The counterbalance cylinder of a robot's shoulder pulls on a pin that stands out from the arm. Design this pin; 100 are needed a year.

Heights are from the face of the arm's boss.
- Boss: iron, 84 mm across, with a 50 mm bore 62 deep, chamfered 0.8 mm at its mouth. Its floor is 10 mm thick and has a 17.5 mm hole that opens to the back.
- Rod end: a bought spherical bearing with a 50 mm bore, chamfered 0.8 mm at both ends. Its inner ring is 62 mm across and 35 wide, with its middle at 30. Its housing is 112 mm across and starts at 15.
- A 76 mm washer and an M12 screw keep the rod end on, with 0.4 mm of play.
- Pull: up to 51 kN across the pin. It changes with every movement of the arm.
- The pin must not work loose, and must come out for service.

The pull acts 30 mm out from the boss, so the pin is a short cantilever. Just inside the boss, bending is 51 kN × 30 mm / 12,270 mm³ = 125 MPa, repeated with every move. Quenched and tempered 42CrMo4 gives a margin against fatigue, and I turn the pin from that bar.

The lower 60 mm is ground to 50.05 mm and pressed into the bore, as a loose fit would fret. A collar, 68 mm across and 12.3 high, seats on the boss and sets the rod end's height. It stays 2.7 mm clear of the bearing's housing.

An M16 thread in the bottom takes a screw through the boss's floor, which draws the collar home and holds it there. With the screw out, a puller draws the pin from the bore by the M12 thread in its outer end. The press bears on 8,800 mm² with some 58 MPa, so at a friction of 0.1 to 0.15 it holds with 51 to 77 kN. An M12 screw of class 8.8 bears only 49 kN and could snap: the puller's screw must be of class 12.9, which bears 82 kN, and the boss is warmed first to ease the fit.

The journal is 49.96 mm for a sliding fit and 35.4 long, which gives the play under the washer. Its end is tapped M12. The 0.8 mm fillets at both roots are ground with the seats.

The model, in FreeCAD:

```python
"""Link pin."""

import math

import FreeCAD as App
import Part
from FreeCAD import Vector

Z = Vector(0, 0, 1)

PITCH = {3: 0.5, 4: 0.7, 5: 0.8, 6: 1, 8: 1.25, 10: 1.5, 12: 1.75, 16: 2, 20: 2.5, 24: 3}
TAP_DRILL = {3: 2.5, 4: 3.3, 5: 4.2, 6: 5, 8: 6.8, 10: 8.5, 12: 10.2, 16: 14, 20: 17.5, 24: 21}
LUG_Y = 322  # on the link arm
BALANCER_Y, PIN_D, PIN_DEPTH, ROD_END_W = 352, 50, 60, 35


def tap(shape, point, way, size, depth):
    """Blind threads, drilled three pitches deeper."""
    thread = Part.makeCylinder(size / 2, depth, point, way)
    core = Part.makeCylinder(TAP_DRILL[size] / 2, depth + 3 * PITCH[size], point, way)
    return shape.cut(thread).cut(core)


def pin_profile(diameter, depth, tight, collar, height, length, radius):
    """A pin that sits in its bore below z = 0, with a collar and a journal above."""
    root, journal, end = (diameter + tight) / 2, diameter / 2 - 0.02, height + length
    near = radius * (1 - math.sqrt(0.5))  # from the corner to the middle of its fillet, along x and z

    lower = Part.makePolygon([
        Vector(0, 0, -depth),
        Vector(root - 1, 0, -depth),
        Vector(root, 0, 3 - depth),
        Vector(root, 0, -radius),
    ])
    root_fillet = Part.Arc(
        Vector(root, 0, -radius),
        Vector(root + near, 0, -near),
        Vector(root + radius, 0, 0),
    ).toShape()
    flange = Part.makePolygon([
        Vector(root + radius, 0, 0),
        Vector(collar / 2, 0, 0),
        Vector(collar / 2, 0, height),
        Vector(journal + radius, 0, height),
    ])
    journal_fillet = Part.Arc(
        Vector(journal + radius, 0, height),
        Vector(journal + near, 0, height + near),
        Vector(journal, 0, height + radius),
    ).toShape()
    upper = Part.makePolygon([
        Vector(journal, 0, height + radius),
        Vector(journal, 0, end - 1),
        Vector(journal - 1, 0, end),
        Vector(0, 0, end),
        Vector(0, 0, -depth),
    ])
    edges = lower.Edges + [root_fillet] + flange.Edges + [journal_fillet] + upper.Edges
    return Part.Face(Part.Wire(edges))


COLLAR_HEIGHT = BALANCER_Y - ROD_END_W / 2 - LUG_Y - 0.2
JOURNAL_LENGTH = ROD_END_W + 0.4

profile = pin_profile(PIN_D, PIN_DEPTH, 0.05, 68, COLLAR_HEIGHT, JOURNAL_LENGTH, 0.8)
pin = profile.revolve(Vector(0, 0, 0), Z, 360)
pin = tap(pin, Vector(0, 0, COLLAR_HEIGHT + JOURNAL_LENGTH), -Z, 12, 24)
pin = tap(pin, Vector(0, 0, -PIN_DEPTH), Z, 16, 32)

result = pin
Part.show(result)
```
